On a microscope's XY stage, a small block fixed to the base has to stop the front-back travel after 55 mm at both ends and let the position be read to 0.1 mm. Taking the base's top face and a 2 mm dowel that stands 3 mm out of it as datum, the moving plate lies 1.5 to 5.5 mm up and has a slot 9 mm wide and 75 mm long with round ends, centred sideways on the dowel; a scale with 1 mm lines lies flush with the plate's top along the slot's right edge, a slide passes 6 mm up, and M2 screws come up through 2.4 mm holes 5.5 mm in front of and behind the dowel, reaching 2.7 mm above the base. A forced knob drives the slot's end against the block with 160 N; 1,000 are needed a year, for indoor use.

The slot is 75 mm long and the travel 55 mm, so the block is 20 mm long. It is 8.6 mm wide, which leaves 0.2 mm a side, and its ends are rounded to 4.3 mm so that they bear in the round slot ends.

At 5.5 mm high its top is level with the scale, so the two sets of lines can be compared without a step, and the slide clears it by 0.5 mm. Eleven lines 0.9 mm apart run in from the right flank. They span 9 mm, which the straight 11.4 mm of that flank holds, and each division is 0.1 mm short of the scale's.

A reamed hole takes the dowel. On screws alone the block could shift 0.2 mm in their clearance, two units of the reading. If the dowel carries the whole stop force, its shear is 160 N / 3.14 mm² = 51 MPa.

The block is milled from aluminium 6061-T6 and anodised black, with the lines filled white.

The part in CadQuery (millimetres):

```python
"""Y vernier."""

import cadquery as cq

PITCH = {2: 0.4, 2.5: 0.45, 3: 0.5, 4: 0.7}
BLOCK_TAP = 3.4
PIN_D = 2
DOWEL_DEPTH = 3.5
BASE_T = 6.5
BLOCK_L = 20
BLOCK_W = 8.6
BLOCK_SCREWS = (-5.5, 5.5)
MID_Z = 8
MID_T = 4
DECK = MID_Z + MID_T
TICK = 0.15  # depth, and half the width
VERNIER = [(0.9 * n - 4.5, 3.4 if n % 10 == 0 else 2.8 if n == 5 else 2.2) for n in range(11)]


def from_below(body, points):
    return body.faces("<Z").workplane(origin=(0, 0, 0)).pushPoints(points)


def tapped(body, points, d, depth):
    """A blind thread, drilled two pitches deeper."""
    body = from_below(body, points).hole(d, depth)
    return from_below(body, points).hole(d - PITCH[d], depth + 2 * PITCH[d])


def reamed(body, points, depth):
    """A blind hole for a pin, drilled a little deeper."""
    body = from_below(body, points).hole(PIN_D, depth)
    return from_below(body, points).hole(PIN_D - 0.2, depth + 0.5)


def engrave(body, plane, ticks):
    """V ticks that run in from an edge; plane has its x along that edge and its normal out of the work."""
    for length in sorted({length for _, length in ticks}):
        vees = (
            cq.Workplane(plane)
            .pushPoints([(at, 0) for at, long in ticks if long == length])
            .polygon(4, 2 * TICK)
            .extrude(-length)
        )
        body = body.cut(vees)
    return body


block = cq.Workplane("XY").slot2D(BLOCK_L, BLOCK_W, 90).extrude(DECK - BASE_T)
block = tapped(block, [(0, s) for s in BLOCK_SCREWS], 2, BLOCK_TAP)
block = reamed(block, [(0, 0)], DOWEL_DEPTH)
block = engrave(block, cq.Plane.named("YZ", origin=(BLOCK_W / 2, 0, DECK - BASE_T)), VERNIER)

result = block
```
